Upper tools hang in a press ram by a round shank, which this part grips from the front. Datum: shank axis and the ram's lower face.
- Shank: 35 mm across, up to 65 mm long; half of its bore is in the ram.
- Pocket in the ram: round, 84 mm across, its axis level and 24 mm above the lower face. It runs from the ram's front, 82 mm ahead of the shank axis, back to that axis.
- Two M14 studs stand in the ram at the height of the pocket's axis, 28 mm to either side.
- Nothing may hang below the ram's face.
- Load: the tool's 25 kg and a stripping pull of 10 kN, a twentieth of the press force. The blow itself goes through the ram.
- It must come out even when stuck with oil.
- Yearly need: 60.

The pocket is round, so the clamp starts as a turned bar of C45, 83.6 mm across and 84 mm long, and is then milled flat underneath, 0.5 mm above the ram's face. It stands 2 mm proud in front, so the nuts press on the clamp and not on the ram.

A flat level with the ram's face would stay so only while the clamp sits in the middle of its pocket. With 0.2 mm of play all round, the clamp can sink 0.2 / (24 / 42) = 0.35 mm before the pocket's lower edges carry it, and such a flat would then hang that far below the ram's face. From 0.5 mm up, the flat still ends 0.5 - 0.35 = 0.15 mm above it.

The grip comes from one offset. The 35 mm half bore is set 0.6 mm behind the clamp's rear face, so a shank holds the clamp 0.6 mm off the pocket's floor and all the nuts' force goes into the shank. With 30 kN on each stud and a friction of 0.1 on both sides, it holds 2 x 30 x 0.1 x 2 = 12 kN.

The stud holes are 15 mm, which lets the clamp move freely on M14. A tapped hole in the middle of the front takes a screw that draws a stuck clamp out. The bore's lower edge is chamfered to lead the shank in.

The part in FreeCAD (millimetres):

```python
"""Shank clamp."""

import FreeCAD as App
import Part
from FreeCAD import Vector

X = Vector(1, 0, 0)
Z = Vector(0, 0, 1)
SIDES = (-1, 1)  # right, left
RAM_FRONT = -82
SHANK_D, SHANK_DEEP, CLAMP_D, CLAMP_Z, CLAMP_PROUD, CLAMP_GRIP, STUD_Y = 35, 72, 84, 24, 2, 0.6, 28
FLAT_UP = 0.5  # above the ram's face, as the clamp can sink 0.35 in its pocket


def boss(start, way, d, length):
    return Part.makeCylinder(d / 2, length, Vector(*start), way)


def drill(shape, starts, way, d, depth):
    for start in starts:
        shape = shape.cut(boss(start, way, d, depth))
    return shape


def countersink(shape, start, way, d):
    return shape.cut(Part.makeCone(d / 2, 0, d / 2, Vector(*start), way))


face = RAM_FRONT - CLAMP_PROUD
clamp = boss((face, 0, CLAMP_Z), X, CLAMP_D - 0.4, -face)
clamp = clamp.cut(Part.makeBox(-face, 2 * CLAMP_D, CLAMP_D, Vector(face, -CLAMP_D, FLAT_UP - CLAMP_D)))
clamp = drill(clamp, [(CLAMP_GRIP, 0, 0)], Z, SHANK_D, SHANK_DEEP)  # a shank lifts it off its seat by CLAMP_GRIP
clamp = countersink(clamp, (CLAMP_GRIP, 0, 0), Z, SHANK_D + 4)
clamp = drill(clamp, [(face, s * STUD_Y, CLAMP_Z) for s in SIDES], X, 15, -face)
clamp = drill(clamp, [(face, 0, CLAMP_Z)], X, 10.2, -face)
clamp = drill(clamp, [(face, 0, CLAMP_Z)], X, 12, 30)  # for a screw that draws the block out

result = clamp.removeSplitter()
Part.show(result)
```
